Design a three-way vacuum ball valve's housing, 2,000 a year. Datum: centre of its 68 mm ball, stem upwards.

- Front, left, rear: M75 x 1.5 caps, tips at 37.5, 88 mm shoulders stopping at 48, 57 mm noses reaching 27.5. Each has a 75 x 2.5 O-ring on a 75 mm spigot, squeezed 24%.
- Right: closed, holding a 48.08 mm seat, back at 32.
- Stem: 22 mm, 27 mm collar inside; bush 24.08 x 4.9 with its flange's back at 38; O-ring at 45.8 in a 22.4 mm bore; 27 mm packing from 48 to 54; 34 mm springs above.
- Gland: 35.5 mm ring from 62.5; 15 mm wide lugs along front-rear; 13.9 mm feet at ±30, standing at 64; M8 screws. It passes on 44 N m.
- Stop plate: 38.5 mm, turning at 70 to 75.
- Actuator face at 75: ISO 5211 F05 and F07.

Inside: vacuum to 6 bar, -20 to 150 °C. No pocket may trap air.

Three ports, a neck, ears and a pad in one piece suit an investment casting in 316; only the working faces are then machined.

Each port has an 81.5 mm counterbore, 1.9 mm deep, which squeezes the 2.5 mm O-ring by 24%. The thread ends in a 75.5 mm relief reaching in to 35.5, so a cap's tip stays 2 mm free and its shoulder alone stops it.

On the closed side a cast ring carries the 48 mm seat pocket, with 5.5 mm of wall behind the room at its centre. A 2.5 mm cross hole vents that room to the cavity.

The neck bore is 22.4 mm, so the 27 mm collar cannot pass. The stuffing box is 27 mm across. Two ears have 14 mm sockets, 1 mm deep, that key the gland's feet and take its torque off the screws.

The 69 mm square pad is 7 mm thick. Four slots span both bolt circles, and an 18 mm channel sinks the gland's lugs below its face.

The part in build123d (millimetres):

```python
"""Body."""

from math import radians, tan
from build123d import *

ORING_ROOM = 1.9
SEAM = 48  # where the cap's shoulder meets the body
THREAD_D = 75
THREAD_FROM = 37.5
NOSE_D, NOSE, NOSE_CHAMFER = 57, 27.5, 2  # the ring that carries a seat
CAP_SEAL_D = 81.5  # recess in the body for the cap's O-ring
PORT_D = 38
SEAT_D, SEAT_BACK, SEAT_EDGE = 48, 32, 0.3  # pocket
BODY_D, WAIST_D, BLEND = 87, 78, 3
BLIND_D, BLIND_FROM, BLIND_TO, BLIND_BOW, BLIND_EDGE = 52, 10, 42, 30, 8  # the closed side
CAVITY_D, BLIND_FLOOR = 72, 36.5
BLIND_VENT_D, BLIND_VENT_AT = 2.5, 34.2  # joins the room behind the fourth seat to the cavity
CORE_D, CORE_FROM = 73.4, 30  # bore of the cap threads
RUNOUT_D, RUNOUT_FROM, RUNOUT_TO, RUNOUT_ANGLE = 75.5, 35.5, 38, 20  # each thread runs out in a relief, clear of its neighbour and of the cap's tip
RUNOUT = [(CORE_D, RUNOUT_TO + (RUNOUT_D - CORE_D) / 2), (RUNOUT_D, RUNOUT_TO), (RUNOUT_D, RUNOUT_FROM),
          (RUNOUT_D - 2 * (RUNOUT_FROM - CORE_FROM) * tan(radians(RUNOUT_ANGLE)), CORE_FROM)]
NECK_D, CUP_D, CUP_FROM, CUP_TO = 35, 43, 51, 56
PAD_W, PAD_T, PAD_TOP, PAD_CORNER, CAST_EDGE = 69, 7, 75, 4, 1
F05_R, F05_HOLE, F07_R, F07_HOLE = 25, 7, 35, 9  # actuator pad: ISO 5211 F05 and F07
F05_HEAD_ROOM = 10.4  # for bolt heads under the pad
CHANNEL_W, NOTCH_W, NOTCH_DEPTH = 18, 18, 6.5
EAR_W, EAR_FROM, EAR_TOP, SCREW_Y = 23, 54, 65, 30
SCREWS = [-SCREW_Y, SCREW_Y]
FOOT_D, FOOT_Z = 14, 64  # sockets in the ears that centre and key the gland
RECESS_D, RECESS_FLOOR = 40, 69.2
WELL_D, WELL_FLOOR = 36.5, 56.5
BOX_D, BOX_FLOOR, BOX_EDGE = 27, 48, 0.5  # stuffing box
SPOT_D, SPOT = 28, 38  # face for a bush's flange
LEAD_IN, LEAD_IN_ANGLE = 1.1, 30  # for the O-ring
STEM_BORE = 22.4
LEAD_IN_D = STEM_BORE + 2 * LEAD_IN * tan(radians(LEAD_IN_ANGLE))
BUSH_D = 24
BUSH_L = 5
SCREW_D = 8
UP = (Align.CENTER, Align.CENTER, Align.MIN)
FRONT, MIDDLE, REAR, BLIND = (0, -1, 0), (-1, 0, 0), (0, 1, 0), (1, 0, 0)
PORTS = [FRONT, MIDDLE, REAR]


def port_plane(way, at=0):
    return Plane((0, 0, 0), x_dir=(-way[1], way[0], 0), z_dir=way).offset(at)


def half_section(points):
    """The outline of a round piece, from (diameter, place) pairs."""
    return [(d / 2, z) for d, z in points]


def body_outside(stock=0):
    """The body's cast outer form, still solid, with any stock on the pad."""
    with BuildPart() as body:
        with BuildSketch(Plane.XZ):
            Polygon((-SEAM, 0), (BLIND_TO, 0), (BLIND_TO, BLIND_D / 2), (BLIND_FROM, BODY_D / 2), (-SEAM, BODY_D / 2), align=None)
            fillet(vertices().sort_by_distance((BLIND_FROM, BODY_D / 2))[0], BLIND_BOW)
            fillet(vertices().sort_by_distance((BLIND_TO, BLIND_D / 2))[0], BLIND_EDGE)
        revolve(axis=Axis.X)
        with Locations(port_plane(FRONT), port_plane(REAR)):
            Cone(WAIST_D / 2, BODY_D / 2, SEAM, align=UP)
        fillet(body.edges(Select.NEW), BLEND)
        Cylinder(NECK_D / 2, CUP_FROM, align=UP)
        fillet(body.edges(Select.NEW), BLEND)
        with BuildSketch(Plane.XZ):
            Polygon(*half_section([(0, CUP_FROM), (NECK_D, CUP_FROM), (CUP_D, CUP_TO), (CUP_D, PAD_TOP), (0, PAD_TOP)]), align=None)
        revolve(axis=Axis.Z)
        with BuildSketch(Plane.XY.offset(CUP_FROM)):
            with PolarLocations(F05_R, 4, 45):
                Circle(F05_HEAD_ROOM / 2)
        extrude(amount=PAD_TOP - CUP_FROM, mode=Mode.SUBTRACT)
        with BuildPart():  # ears for the gland screws
            with BuildSketch(Plane.XY.offset(EAR_FROM)):
                SlotCenterToCenter(2 * SCREW_Y, EAR_W, rotation=90)
            extrude(amount=EAR_TOP - EAR_FROM)
            fillet(edges().filter_by(Plane.XY), CAST_EDGE)
        with BuildSketch(Plane.XY.offset(PAD_TOP)):  # walls of the channel
            SlotCenterToCenter(2 * SCREW_Y, EAR_W, rotation=90)
            Rectangle(PAD_W, PAD_W, mode=Mode.INTERSECT)
        extrude(amount=EAR_TOP - CAST_EDGE - PAD_TOP)
        with BuildPart():  # actuator pad
            with BuildSketch(Plane.XY.offset(PAD_TOP - PAD_T)):
                RectangleRounded(PAD_W, PAD_W, PAD_CORNER)
            extrude(amount=PAD_T + stock)
            fillet(edges().group_by(Axis.Z)[0], CAST_EDGE)
            with GridLocations(PAD_W, 0, 2, 1):
                Box(2 * NOTCH_DEPTH, NOTCH_W, 2 * PAD_TOP, align=UP, mode=Mode.SUBTRACT)
    return body.part


def pad_core():
    """The hollows that are cast from above: the channel, the wells of stop plate and gland, and four bolt slots."""
    with BuildPart() as core:
        with Locations((0, 0, EAR_TOP)):
            Box(CHANNEL_W, 2 * PAD_W, PAD_TOP, align=UP)
        fillet(edges().filter_by(Axis.Y).group_by(Axis.Z)[0], CAST_EDGE)
        for d, floor in ((RECESS_D, RECESS_FLOOR), (WELL_D, WELL_FLOOR)):
            with BuildPart(), Locations((0, 0, floor)):
                Cylinder(d / 2, PAD_TOP, align=UP)
                fillet(edges().sort_by(Axis.Z)[0], CAST_EDGE)
        with BuildSketch(mode=Mode.PRIVATE) as slot:
            with BuildLine():
                inner = ThreePointArc((F05_R, F05_HOLE / 2), (F05_R - F05_HOLE / 2, 0), (F05_R, -F05_HOLE / 2))
                outer = ThreePointArc((F07_R, -F07_HOLE / 2), (F07_R + F07_HOLE / 2, 0), (F07_R, F07_HOLE / 2))
                Line(inner @ 1, outer @ 0)
                Line(outer @ 1, inner @ 0)
            make_face()
        with BuildSketch(Plane.XY.offset(PAD_TOP - PAD_T)):
            with PolarLocations(0, 4, 45):
                add(slot.sketch)
        extrude(amount=PAD_TOP)
    return core.part


def seat_holder():
    """The cast ring inside the closed side that carries the fourth seat."""
    with BuildPart(port_plane(BLIND, NOSE)) as holder:
        Cylinder(NOSE_D / 2, CAVITY_D / 2 - NOSE, align=UP)
        chamfer(holder.edges().sort_by(Axis.X)[0], NOSE_CHAMFER)
    return holder.part


def thread_runout():
    with BuildPart() as runout:
        with BuildSketch(Plane.XZ):
            Polygon(*half_section([(0, RUNOUT_TO), *RUNOUT, (0, CORE_FROM)]), align=None)
        revolve(axis=Axis.Z)
    return runout.part


with BuildPart() as body:
    add(body_outside())
    add(pad_core(), mode=Mode.SUBTRACT)
    with BuildPart(mode=Mode.SUBTRACT):
        with Locations(*map(port_plane, PORTS)):
            Cylinder(CAVITY_D / 2, SEAM, align=UP)
        add(seat_holder(), mode=Mode.SUBTRACT)
    with BuildPart(port_plane(BLIND), mode=Mode.SUBTRACT):  # room for the ball, and the fourth seat's pocket
        Cylinder(PORT_D / 2, BLIND_FLOOR, align=UP)
        fillet(edges().sort_by(Axis.X)[-1], BLEND)
        Cylinder(SEAT_D / 2, SEAT_BACK, align=UP)
    with BuildPart(port_plane(BLIND), mode=Mode.SUBTRACT):  # lead-in of that pocket
        Cylinder(SEAT_D / 2 + SEAT_EDGE, NOSE + SEAT_EDGE, align=UP)
        chamfer(edges().sort_by(Axis.X)[-1], SEAT_EDGE)
    with Locations(port_plane(FRONT)), Locations((BLIND_VENT_AT, 0)):
        Cylinder(BLIND_VENT_D / 2, CORE_FROM, align=UP, mode=Mode.SUBTRACT)
    with Locations(*map(port_plane, PORTS)):
        add(thread_runout(), mode=Mode.SUBTRACT)
    for d, floor in ((THREAD_D, THREAD_FROM), (CAP_SEAL_D, SEAM - ORING_ROOM)):
        with Locations(*[port_plane(way, floor) for way in PORTS]):
            Cylinder(d / 2, SEAM, align=UP, mode=Mode.SUBTRACT)
    Cylinder(SPOT_D / 2, SPOT, align=UP, mode=Mode.SUBTRACT)
    Cylinder(BUSH_D / 2, SPOT + BUSH_L, align=UP, mode=Mode.SUBTRACT)
    with Locations((0, 0, SPOT + BUSH_L)):
        Cone(LEAD_IN_D / 2, STEM_BORE / 2, LEAD_IN, align=UP, mode=Mode.SUBTRACT)
    with Locations((0, 0, WELL_FLOOR)):
        CounterBoreHole(STEM_BORE / 2, BOX_D / 2, WELL_FLOOR - BOX_FLOOR, WELL_FLOOR)
    with Locations((0, 0, WELL_FLOOR - BOX_EDGE)):
        Cone(BOX_D / 2, BOX_D / 2 + BOX_EDGE, BOX_EDGE, align=UP, mode=Mode.SUBTRACT)
    with Locations(*[(0, y, EAR_TOP) for y in SCREWS]):
        CounterBoreHole(SCREW_D / 2, FOOT_D / 2, EAR_TOP - FOOT_Z, EAR_TOP - EAR_FROM)

result = body.part
```
